The batteries of an indoor robot slide out through an opening low in its back panel. We need a cover for it that also lets in the cooling air. 30 a year, white.

Datum: centre of the opening, on the panel's outer face, which is flat.

- Opening: 204 wide, 178 high.
- M4 nuts behind the panel at x ±113, y ±75.
- The panel is flat to x ±123; a ledge begins 102 below the datum.
- A fan higher up in the same body draws air through; count on 32 m³/h. The air should enter low.
- Battery leads lie behind, so no finger may get in.
- A caretaker takes it off with one key.

The panel is flat, so the door can be a flat plate that lies on it. I cut it from 3 mm ABS sheet on the router, with a 4 mm cutter that passes the slots and the screw holes, and paint it. A laser would melt and char the edges, and ABS gives off hydrogen cyanide as it burns. No frame or hinge is needed for something that comes off only when the batteries do.

At 244 by 196 it overlaps the opening by 20 at the sides and 9 above and below. It just fits the flat of the panel and stays 4 above the ledge. The wide sides make room for the four screws outside the opening, in 4.5 mm holes.

The air comes in through ten slots in the lower half, each 56 by 4.5. Together they are open over about 2,480 mm², so 32 m³/h enters at 3.6 m/s, which an ordinary fan can manage. A slot of 4.5 keeps fingers out. The bars between the slots are 6.5 wide, and a 14 mm web down the middle keeps them short and stiff.

CAD program (CadQuery, mm):

```python
"""Battery door."""

import cadquery as cq

DOOR_SIZE = (244, 196)
DOOR_SCREWS = (226, 150)
DOOR_T = 3
CLEAR = {2: 2.4, 3: 3.4, 4: 4.5, 5: 5.5, 6: 6.6, 8: 9}  # clearance holes

door = cq.Workplane("XY").rect(*DOOR_SIZE).extrude(DOOR_T).edges("|Z").fillet(8)

# air inlet
inlet = (
    cq.Workplane("XY", origin=(0, -45, 0))
    .rarray(70, 11, 2, 5)
    .slot2D(56, 4.5)
    .extrude(DOOR_T)
)
door = door.cut(inlet)

screws = (
    cq.Workplane("XY")
    .rarray(*DOOR_SCREWS, 2, 2)
    .circle(CLEAR[4] / 2)
    .extrude(DOOR_T)
)
door = door.cut(screws)

result = door
```
